This is the front part of the lowest body tier of an indoor robot, one a year, resting on a 2 mm chassis plate whose top is z 0; x runs forward from midway between the axles. The plate reaches x 161 and y ±86 with R52 front corners, and offers screws from below at (-8, ±80) and (154, ±24); the next tier sits at z 40 on the outline x 165, y ±90, front corners R56, with a socket 3 mm inside that outline. At x -29 a rear skirt joins on: its two tongues, outer faces at y ±86.6, reach forward to x 20 between z 12 and 35, and to x 0.5 from there up to z 40, with barbs at x -13 to 0, z 18 to 27, that stand out to y ±87.5, and a range sensor at x 156, z -8.5 must look out ahead, in a 27 degree cone tilted up 10 degrees.

Resting on the plate, the skirt passes the body's weight straight down, so the screws only hold it there. A flange 4 mm thick runs round the inside at z 0 and overlaps the plate by 4 mm. Four lugs, 9 mm thick, take heat-set M3 inserts, because threads cut in PLA would wear each time the body comes off.

It is a PLA filament print, made upright, with 3 mm walls, 2.7 mm in the lowest 8 mm, that hang 10 mm below the plate's top and hide its edge. At the top the wall steps in at 45 degrees to carry a 5 mm lip, 0.4 mm clear of the next tier's socket; that slope prints without supports. The flange and its lugs do need them; the slots and latch windows, at most 18 mm wide, print without.

A window in each side, x -13 to 1, takes the rear skirt's barb. Above z 27 the wall and its lip are cut away from x -29 to 1, to make room for the upper part of the tongue. An 11 mm notch in the lower front edge clears the sensor's view. Three 4 mm slots a side vent the inside. The right corner also bears a small cross-shaped lug.

CAD program (build123d, mm):

```python
"""Front skirt. Here z 0 is its lower edge, 10 mm below the chassis plate's top; SKIRT_Z, PLATE_Z and PLATE_TOP are heights above the floor."""

from math import cos, radians, sin
from build123d import *

SHELL_REAR, SHELL_FRONT, SHELL_HALF, NOSE_R, TAIL_R = -112, 165, 90, 56, 2
NOSE_X, NOSE_Y = SHELL_FRONT - NOSE_R, SHELL_HALF - NOSE_R
SKIRT_Z = 62
SKIRT_H = 50
WALL, LIP_PLAY, LIP_T, LIP_H, LEAD_IN = 3, 0.4, 1.6, 5, 0.6
LIP_OUT = WALL + LIP_PLAY
LIP_IN = LIP_OUT + LIP_T
FOOT_H, FOOT_STEP = 8, 0.3
FLANGE_W, FLANGE_T, MOUNT_D, MOUNT_T = 8, 4, 10, 9  # the skirt's flange and screw lugs rest on the chassis plate
SPLIT_X = -29
SEAM_INSET = 2
SIDE_SLOTS, SLOT_Z, SLOT_H = [(27, 43), (55, 73), (89, 102)], 41, 4
LATCH_WINDOWS, LATCH_Z, LATCH_H, LATCH_STEP_Z = [(-13, 1), (5, 17)], 24, 18, 37
NOTCH_W = 11
PATCH_W, PATCH_DEPTH = 7, 0.9
LUG_ANGLE, LUG_W, LUG_Z = 12, 16, 43
DIMPLE_ANGLE, DIMPLE_Z = 83, 34
INSERT_D, INSERT_L = 4, 5  # M3 heat-set insert
FRONT_MOUNTS = [(x, s * y) for x, y in ((-8, 80), (154, 24)) for s in (1, -1)]
PLATE_T = 2
PLATE_Z = SKIRT_Z + FOOT_H
PLATE_TOP = PLATE_Z + PLATE_T
FLANGE_Z = PLATE_TOP - SKIRT_Z
BATTERY = (56, 70, 38)
TRAY_WALL = 2.4
TRAY_PLAY = 0.4
TRAY = tuple(size + 2 * (TRAY_PLAY + TRAY_WALL) for size in BATTERY[:2])
MOUNT_WAY = 2  # this and the tray's size set only the flange's gap at the rear, outside this part
UP = (Align.CENTER, Align.CENTER, Align.MIN)


def plan(inset, z=0, shift=0):
    """The shell's outline at height z, drawn in by inset."""
    with BuildSketch(Plane.XY.offset(z)) as outline:
        with Locations(((SHELL_FRONT + SHELL_REAR) / 2 + shift, 0)):
            Rectangle(SHELL_FRONT - SHELL_REAR - 2 * inset, 2 * (SHELL_HALF - inset))
        fillet(outline.vertices().group_by(Axis.X)[-1], NOSE_R - inset)
        if inset < SEAM_INSET:
            fillet(outline.vertices().group_by(Axis.X)[0], TAIL_R - inset)
    return outline.sketch


def windows(plane, spans, low, high):
    """Rectangles on a plane: one for each (from, to) across, all from low to high."""
    with BuildSketch(plane) as sketch:
        for a, b in spans:
            with Locations(((a + b) / 2, (low + high) / 2)):
                Rectangle(abs(b - a), high - low)
    return sketch.sketch


def nose_plane(angle, z, inset=0):
    """Tangent to the right front corner, so many degrees on from the side; its z points outward."""
    out = Vector(sin(radians(angle)), -cos(radians(angle)), 0)
    return Plane(Vector(NOSE_X, -NOSE_Y, z) + out * (NOSE_R - inset), x_dir=(-out.Y, out.X, 0), z_dir=out)


def lip(z):
    """The spigot on top of a tier, before it is hollowed"""
    with BuildPart() as spigot:
        extrude(plan(LIP_OUT, z), LIP_H)
        chamfer(spigot.edges().group_by(Axis.Z)[-1], LEAD_IN)
    return spigot.part


def tier_room(height, floor=0):
    """The room inside a tier: it narrows at 45 degrees to carry the lip that locates the next tier."""
    corbel = LIP_IN - WALL
    with BuildPart() as room:
        extrude(plan(WALL, floor), height - 2 * corbel - floor)
        extrude(plan(WALL, height - 2 * corbel), corbel, taper=45)
        extrude(plan(LIP_IN, height - corbel), corbel + LIP_H)
    return room.part


def skirt_flange(lugs):
    """The flange that rests on the chassis plate, with its screw lugs; the gap cut in it at the rear lies behind the split, outside this part."""
    with BuildPart() as flange:
        with BuildSketch(Plane.XY.offset(FLANGE_Z)):
            add(plan(WALL))
            add(plan(FLANGE_W), mode=Mode.SUBTRACT)
            with Locations((SHELL_REAR, 0)):
                Rectangle(TRAY[0], TRAY[1] + 2 * MOUNT_WAY + MOUNT_D, mode=Mode.SUBTRACT)
        extrude(amount=FLANGE_T)
        with BuildSketch(Plane.XY.offset(FLANGE_Z)):
            for x, y in lugs:  # each runs out into the nearest wall
                way = Vector(0, y) if abs(y) > SHELL_HALF - 2 * MOUNT_D else Vector(x, 0)
                SlotCenterPoint(Vector(x, y) + way.normalized() * MOUNT_D, (x, y), MOUNT_D)
            add(plan(WALL), mode=Mode.INTERSECT)
        extrude(amount=MOUNT_T)
        with Locations(*[(x, y, FLANGE_Z) for x, y in lugs]):
            Cylinder(INSERT_D / 2, INSERT_L + 1.5, align=UP, mode=Mode.SUBTRACT)
    return flange.part


with BuildPart() as skirt:
    extrude(plan(FOOT_STEP), FOOT_H)
    extrude(plan(0, FOOT_H), SKIRT_H - FOOT_H)
    add(lip(SKIRT_H))
    add(tier_room(SKIRT_H), mode=Mode.SUBTRACT)
    add(skirt_flange(FRONT_MOUNTS))
    split(bisect_by=Plane.YZ.offset(SPLIT_X))
    # Vent slots, latch windows and the step behind them, through both sides
    for spans, low, high in ((SIDE_SLOTS, SLOT_Z, SLOT_Z + SLOT_H), (LATCH_WINDOWS, LATCH_Z, LATCH_Z + LATCH_H),
                             ([(SPLIT_X, LATCH_WINDOWS[0][1])], LATCH_STEP_Z, SKIRT_H + LIP_H)):
        extrude(windows(Plane.XZ, spans, low, high), SHELL_HALF, both=True, mode=Mode.SUBTRACT)
    extrude(windows(Plane.YZ.offset(SHELL_FRONT), [(-NOTCH_W / 2, NOTCH_W / 2)], 0, FOOT_H + 1), -WALL, mode=Mode.SUBTRACT)
    extrude(windows(Plane.XZ.offset(SHELL_HALF), [(SPLIT_X, SPLIT_X + PATCH_W)], 0, FOOT_H), -PATCH_DEPTH, mode=Mode.SUBTRACT)  # shallow pocket at the foot of the split
    # Cross-shaped lug on the right corner, and the dimple beside the front
    wall = nose_plane(LUG_ANGLE, LUG_Z)
    for width, top, out, bottom, root in ((LUG_W, 1, 2, 0, -3.5), (3, 6, 1.2, -4, -14)):
        with BuildSketch(Plane(wall.origin, x_dir=wall.z_dir, z_dir=-wall.x_dir)):
            Polygon((-1, root), (out, bottom), (out, top), (-1, top), align=None)
        extrude(amount=width / 2, both=True)
    with Locations(nose_plane(DIMPLE_ANGLE, DIMPLE_Z)):
        Hole(1.2, 0.8)

result = skirt.part
```
